Upper half of a small robot's swivelling drive turret. It passes the robot's weight to the axle and must swivel with very little friction. Heights in mm from the floor; centre on the swivel axis.

- Swivels on a vertical 2 mm steel shaft. A steel ring, 2.2 × 5, rests on top at z 28, inside a frame bore of Ø6.6 that must not be touched.
- The gearbox floor is at z 23.7.
- A pinion on the shaft ends at z 19.5 and holds the turret up when the robot is lifted.
- A 2 mm axle lies along x at z 11. Wheels Ø22 × 5 are centred at x ±12.
- The lower half, Ø36, meets it at z 11. Its two arms, 7 wide, rise at y ±8.6 and hook inward at z 19.2.
- Load: 1.3 N running, 51 N under a leaning hand.
- 50,000 a year.

Friction decides the material: acetal runs well on steel at the shaft, the ring and the axle.

The centre is a sleeve from 19.7 to 28 mm, 4.6 mm across with a 2.1 mm bore. Its 8.3 mm length keeps the turret upright on the shaft. It clears the frame bore by nearly 1 mm, so only its upper end touches, through the ring. That end is 4 mm across, which keeps the friction arm near 1.7 mm. Under a leaning hand it sees 51 N / 6.8 mm² = 7.5 MPa, which acetal stands.

The rest is a drum with 1.4 mm walls, flat beside the wheels. It splits at the axle's height, so the upper half of each 2.2 mm axle bearing draws straight from the mould. A flange there shuts the lower half. Two sunk ledges at 19 mm take the hooks. The top is at 22.6 mm, 1.1 mm below the gearbox floor: free in running, yet close enough to limit how far a knock can tip the turret.

The model, in build123d:

```python
"""Turret cap."""

from math import radians, tan
from build123d import *

FINE_DRAFT = 0.6  # ribs, bosses and bores
LEAD_IN = 0.3
PLAY = 0.2  # between moulded faces that run or slip together
FINE_PLAY = 0.1  # in the sleeve's greased bore
ROOT_R = 0.4  # fillet at the foot of bosses
UNDER = 2  # underside of the turret above the floor, where the lower half's arms start
TURRET_D = 36
TURRET_WALL = 1.4
HOOK_Y = 8.6
HOOK_LEDGE_Z, HOOK_POCKET = 19, (7.6, 5.4)
WHEEL_D, WHEEL_W, WHEEL_X, WHEEL_NOTCH = 22, 5, 12, 23.6
AXLE_Z = WHEEL_D / 2
TURRET_CHEEK = WHEEL_X - WHEEL_W / 2 - 2 * PLAY
CAP_TOP = 22.6
JOURNAL_D, JOURNAL_Z, JOURNAL_TOP = 4.6, 19.7, 28  # the sleeve by which the turret turns on the drive shaft; its top carries the weight
SHAFT_D = 2
RUN_BORE = SHAFT_D + PLAY
GEAR_BORE = SHAFT_D + FINE_PLAY
GEAR_WEB = 1.2


def lean(height, draft=FINE_DRAFT):
    return abs(height) * tan(radians(draft))


HOOK_POCKETS = [(0, side * HOOK_Y) for side in (-1, 1)]
HOOK_NECK = HOOK_Y - lean(HOOK_LEDGE_Z + PLAY - UNDER)  # an arm's inner face under its barb
CENTRE = [(0, 0)]
CUT = Mode.SUBTRACT


def taper(sketch, z0, z1, draft=0, mode=Mode.ADD):
    """Extrudes a plan from z0 to z1; it narrows on the way by the draft."""
    faces = [Pos(0, 0, z0) * f for f in sketch.faces()]
    extrude([f if f.normal_at().Z * (z1 - z0) > 0 else -f for f in faces], abs(z1 - z0), taper=draft, mode=mode)


def pads(spots, width, length, z0, z1, draft=0, radius=0, mode=Mode.ADD):
    """Rectangular pads or pockets, of that size at z0."""
    with BuildSketch() as plan:
        with Locations(*spots):
            if radius:
                RectangleRounded(width, length, radius)
            else:
                Rectangle(width, length)
    taper(plan.sketch, z0, z1, draft, mode)


def turned(spots, profile, mode=Mode.ADD):
    """Round features, from their (radius, z) outline; a third number rounds that corner."""
    with BuildSketch(Plane.XZ) as half:
        Polygon(*[corner[:2] for corner in profile], align=None)
        for r, z, radius in (corner for corner in profile if len(corner) > 2):
            fillet(half.vertices().sort_by_distance((r, z))[0], radius)
    solid = revolve(half.sketch, Axis.Z, mode=Mode.PRIVATE)
    with Locations(*spots):
        add(solid, mode=mode)


def posts(spots, diameter, root, tip, draft=FINE_DRAFT, mode=Mode.ADD):
    """Drafted round posts, of that diameter at the tip."""
    turned(spots, [(0, root), (diameter / 2 + lean(tip - root, draft), root), (diameter / 2, tip), (0, tip)], mode)


def filleted_posts(spots, diameter, root, tip, draft=FINE_DRAFT):
    """Posts that stand on a floor with a fillet; the tip has a lead-in."""
    way, r = (1 if tip > root else -1), diameter / 2
    foot = r + lean(tip - root, draft)
    skirt = foot + ROOT_R + 0.02
    turned(spots, [(0, root - way * PLAY), (skirt, root - way * PLAY), (skirt, root), (foot, root, ROOT_R), (r, tip - way * LEAD_IN), (r - LEAD_IN, tip), (0, tip)])


def bores(spots, diameter, mouth, end, draft=0, through=False):
    """Cored holes with a lead-in at the mouth, and at the far end of a through hole."""
    r, lead = diameter / 2, LEAD_IN if end > mouth else -LEAD_IN
    far = [(r, end - lead), (r + LEAD_IN, end)] if through else [(r - lean(end - mouth, draft), end)]
    turned(spots, [(0, mouth), (r + LEAD_IN, mouth), (r, mouth + lead), *far, (0, end)], CUT)


def wheel_notches(length, end, stop, inset=0):
    flare = inset + lean(end - AXLE_Z)
    pads([(side * (TURRET_CHEEK + 10), 0) for side in (-1, 1)], 20 + 2 * flare, length + 2 * flare, end, stop, FINE_DRAFT, mode=CUT)


def turret_drum(end, inset, notch=WHEEL_NOTCH):
    """A drum with a notch of that length for each wheel, from the axle's height to one end, or that form so far inside."""
    end += inset if end < AXLE_Z else -inset
    with BuildPart() as drum:
        posts(CENTRE, TURRET_D - 2 * (inset + lean(end - AXLE_Z)), AXLE_Z, end)
        wheel_notches(notch, end, AXLE_Z, inset)
        fillet(drum.edges().filter_by(lambda e: e.bounding_box().size.Z > 1), 0.5 if inset else 1)
    return drum.part


def axle_bearing():
    with BuildPart() as bearing:
        with Locations((0, 0, AXLE_Z)):
            Cylinder(RUN_BORE / 2, 2 * TURRET_CHEEK + 1, rotation=(0, 90, 0))
    return bearing.part


roof, ledge = CAP_TOP - TURRET_WALL, HOOK_LEDGE_Z - GEAR_WEB
width, length = (size - 2 * lean(CAP_TOP - HOOK_LEDGE_Z) for size in HOOK_POCKET)
window = HOOK_Y + length / 2 - HOOK_NECK + PLAY / 2
with BuildPart() as cap:
    add(turret_drum(CAP_TOP, 0))
    wheel_notches(TURRET_D, CAP_TOP, AXLE_Z + TURRET_WALL)  # leaves a flange that shuts the body
    add(turret_drum(CAP_TOP, TURRET_WALL, TURRET_D), mode=CUT)
    add(axle_bearing(), mode=CUT)
    pads(HOOK_POCKETS, *[size + 2 * GEAR_WEB for size in HOOK_POCKET], roof, ledge, FINE_DRAFT, radius=1)  # sunk ledges for the body's snap arms
    pads(HOOK_POCKETS, *HOOK_POCKET, CAP_TOP, HOOK_LEDGE_Z, FINE_DRAFT, mode=CUT)
    pads([(0, side * (HOOK_Y + (length - window) / 2)) for side in (-1, 1)], width, window, HOOK_LEDGE_Z, ledge, mode=CUT)
    filleted_posts(CENTRE, JOURNAL_D, CAP_TOP, JOURNAL_TOP)
    filleted_posts(CENTRE, JOURNAL_D, roof, JOURNAL_Z)  # lifted off the floor, the turret hangs here on the pinion
    bores(CENTRE, GEAR_BORE, JOURNAL_Z, JOURNAL_TOP, through=True)

result = cap.part
```
